- Carries one motor of a carbon fibre quadcopter frame, and is replaced after a crash. The frame's sections are sized for T700 carbon and epoxy sheet of 50 GPa or more. One shape must fit all four corners, two of them face down.
- Datum: motor axis, x outward along the arm.
- Motor: M3 screws on 16 or 19 circles, at 45° to x; shaft end needs a 7.5 hole.
- Clamped between two plates whose edges lie at x −77. M3 screw at (−82, 0); M3 flush press nut at (−101.6, 3.1), head 5.5 × 0.5, shank 4.2 × 4.5, its head below the surface.
- Hex key, 2 mm, passes at (−91.2, −0.7) and (−98.5, −2.1).
- Frame centre (−112.4, −4.7): neighbours meet this arm on planes at −34.5° and +55.5° to x. A central cross, 16 span and 4 wide along those planes, stays free.
- A guard's peg needs a 5 mm hole at (12, 0).
- Thrust: 15 N upward.
- 4,000 a year.

The arm is routed from 5.5 mm T700 carbon and epoxy sheet, with woven faces and plies at 0, 45 and 90°. Phenolic laminate is cheaper, but at about 7.5 GPa it would let the tip rise about 1.8 mm at full thrust. The arm is 9.8 wide at the neck and widens toward the clamp, as the moment does. At the outer screw it is 15.5 wide, less a 3.2 hole, and 15 × 82 / (12.3 × 5.5² / 6) = 20 MPa is the highest stress. At 50 GPa the tip rises about 0.3 mm at full thrust.

Four radial slots, 3.2 wide, take both motor circles. The root ends in two faces at right angles that butt against the neighbours, with a step that leaves the central cross free.

For use either way up, the nut's hole has a seat of 5.8 × 0.7 in both faces. Its head sinks below whichever face is on top, and the sheet is turned over once to cut the second seat. The hex key's holes are 3.

The part in build123d (millimetres):

```python
"""Arm. Lies so at the front right and rear left, and is turned over for the other two corners."""

import functools
from build123d import *

ARM_T = 5.5
M3_CLEAR = 3.2
NUT_SHANK_D = 4.2
NUT_SEAT_D, NUT_SEAT_DEPTH = 5.8, 0.7  # for its head, in both faces of an arm, so that one arm serves all four corners
STACK_SQUARE, MINI_SQUARE = 30.5, 20  # flight controller and speed controller, M3
STACK_KEY_HOLE = 3  # through arms and lower plate: a hex key holds a stack screw on either square from below
MOTOR = (90, 67.5)
ARM_ANGLE = 34.5
OUTER_HOLE = 82  # from the motor
INNER_HOLE = (4.5, 12.5)  # from the middle of the frame; off the arm's centre line, clear of the 20 square
MOTOR_CIRCLES, MOTOR_BORE = (16, 19), 7.5  # 16 and 19 motor patterns, M3
TIP_HOLE_D, TIP_HOLE_AT = 5, 12
MOTOR_PAD = [(23.5, 0, 6.3), (7.7, 10.9, 5), (0.3, 9.8, 14), (-6.8, 12.6, 4.5), (-21, 4.7, 24)]
SHANK_END_SIDE = [(-76, 6.6, 60)]  # the edge that faces nose or tail
SHANK_FLANK = [(-68, -6.1, 30), (-80, -9, 5)]  # the edge that faces the other arm of its side
ROOT_END, ROOT_KNEE, ROOT_SIDE = 15, (19, 10), 14  # where the root butts against its two neighbours
KEY_SPAN, KEY_W = 16, 4  # the cross-shaped room that the four roots leave
KEY_R, KEY_CLEAR_R = 1.2, 1.6  # inside corners, which the cutter leaves round, and the outside ones that clear them


def outline(corners, radius=0):
    """A sketch of straights and corner radii; radius is for corners that give none."""
    with BuildSketch(mode=Mode.PRIVATE) as sketch:
        with BuildLine():
            FilletPolyline([c[:2] for c in corners], radius=[c[2] if len(c) > 2 else radius for c in corners], close=True)
        make_face()
    face = sketch.face()
    return face if face.normal_at().Z > 0 else -face


def on_arm(x, y):
    """A point of the frame's front right quarter, as its arm sees it."""
    point = Vector(x - MOTOR[0], y - MOTOR[1]).rotate(Axis.Z, -ARM_ANGLE)
    return point.X, point.Y


@functools.cache
def arm_outline():
    flank, tip = KEY_W / 2, KEY_SPAN / 2
    root = [(0, ROOT_END, 1), (0, tip, 0.5), (flank, tip, KEY_R), (flank, flank, KEY_CLEAR_R), (tip, flank, KEY_R), (tip, 0, 0.5),
            (ROOT_SIDE, 0, 1), (ROOT_SIDE, ROOT_KNEE[1] / 2, 4), (*ROOT_KNEE, 6)]
    far_side = [(x, -y, r) for x, y, r in MOTOR_PAD[:0:-1]]
    return outline(MOTOR_PAD + SHANK_END_SIDE + [(*on_arm(x, y), r) for x, y, r in root] + SHANK_FLANK[::-1] + far_side)


def motor_holes(slot_width, slots=4):
    """The motor's bore and its four slots, or two opposite ones."""
    small, large = MOTOR_CIRCLES
    with BuildSketch(mode=Mode.PRIVATE) as sketch:
        Circle(MOTOR_BORE / 2)
        with PolarLocations((small + large) / 4, slots, start_angle=45):
            SlotCenterToCenter((large - small) / 2, slot_width)
    return sketch.sketch


def underside(points):
    """Places on the face z = 0, for holes that are drilled from below."""
    return [Location((x, y, 0), (180, 0, 0)) for x, y in points]


with BuildPart() as arm:
    with BuildSketch():
        add(arm_outline())
        add(motor_holes(M3_CLEAR), mode=Mode.SUBTRACT)
    extrude(amount=ARM_T)
    with Locations((TIP_HOLE_AT, 0, ARM_T)):
        Hole(TIP_HOLE_D / 2)
    with Locations((-OUTER_HOLE, 0, ARM_T)):
        Hole(M3_CLEAR / 2)
    with Locations([(*on_arm(size / 2, size / 2), ARM_T) for size in (STACK_SQUARE, MINI_SQUARE)]):
        Hole(STACK_KEY_HOLE / 2)
    with Locations(Location((*on_arm(*INNER_HOLE), ARM_T)), *underside([on_arm(*INNER_HOLE)])):
        CounterBoreHole(NUT_SHANK_D / 2, NUT_SEAT_D / 2, NUT_SEAT_DEPTH)

result = arm.part
```
